Please design the seal between a drone's slide-in battery and its body. The body has a flat land round the battery opening. Measured from the opening's centre, the land runs from 72.4 × 47.3 mm (corner radius 2) out to 77.2 × 52.1 mm (corner radius 4.4). A lead-in takes about 0.5 mm off its inner edge.

The battery's case, 71.4 × 46.5 mm, slides through and may wander 0.4 mm sideways on the way. Its shoulder covers the whole land and stops 1.8 mm from it, give or take a few tenths. Latches hold it there: on either side a ramped, sprung barb, 8 mm high, stands 2.3 mm out of the case and catches behind the opening's edge. Pressing the latch's button draws the barb in flush.

The seal must keep out rain and dust to IP55 and survive frequent battery changes. It stays on the body when the battery leaves. We need 20,000 a year.

The gap is 1.8 mm and varies by a few tenths, so the seal has to be soft and thick. I use closed-cell EPDM foam, 3 mm free, which the shoulder squeezes by 40%. If the gap is 0.3 mm off either way, the squeeze stays between 30% and 50%. A 2 mm foam would be squeezed by only 10% at nominal and would lose contact at 2.1 mm.

The ring follows the land, set back 0.5 mm from its inner edge: 73.4 × 48.3 mm inside (corner radius 2.5), 77.2 × 52.1 mm outside, 1.9 mm wide all round. A ring as wide as the land would leave 0.4 to 0.5 mm beside the centred case, but only 0.1 mm at the side when the case wanders by 0.4 mm. Cutting and laying the foam can use up more than that, and the lead-in would leave the foam's inner 0.5 mm without backing, so the case could drag it along. Set back, the ring lies wholly on the flat and keeps 0.6 mm from a case that has wandered sideways.

The latches' barbs are in the way too. Unpressed, they reach 1.3 mm past the ring's inner edge, and scrape the foam each time the battery is pushed in. Both buttons must therefore be held in while the barbs pass the seal, on the way in as well as out. Drawn in flush, the barbs clear the foam as the case does. I ask the battery's designer to say so in its instructions and with a mark beside each button.

A flat ring of constant thickness is cut from self-adhesive sheet on a steel-rule die. The adhesive face goes on the body.

The part in build123d (millimetres):

```python
"""Battery gasket. x runs across the opening and y up; the opening's centre is at (0, 66.25)."""

from build123d import *

PACK_FOAM_T = 3
PACK_Z = (43, 89.5)
PACK_X = 35.7
BAY_MOUTH = (-PACK_X - 0.5, PACK_X + 0.5, PACK_Z[0] - 0.4, PACK_Z[1] + 0.4, 2)
LAND_W = 2.4
SETBACK = 0.5  # keeps the foam off the land's lead-in and clear of a case that wanders sideways


def outline(points, corner=0):
    face = Face(Wire.make_polygon([(*p, 0) for p in points]))
    return face.fillet_2d(corner, face.vertices()) if corner > 0 else face


def oblong(x0, x1, y0, y1, corner=0, grow=0):
    return outline([(x0 - grow, y0 - grow), (x1 + grow, y0 - grow), (x1 + grow, y1 + grow), (x0 - grow, y1 + grow)], corner and corner + grow)


def rim(opening, width, setback=0):
    return oblong(*opening, width) - oblong(*opening, setback)


section = rim(BAY_MOUTH, LAND_W, SETBACK)
thickness = PACK_FOAM_T

with BuildPart() as foam:
    extrude(section, thickness, (0, 0, 1), clean=False)

result = foam.part
```
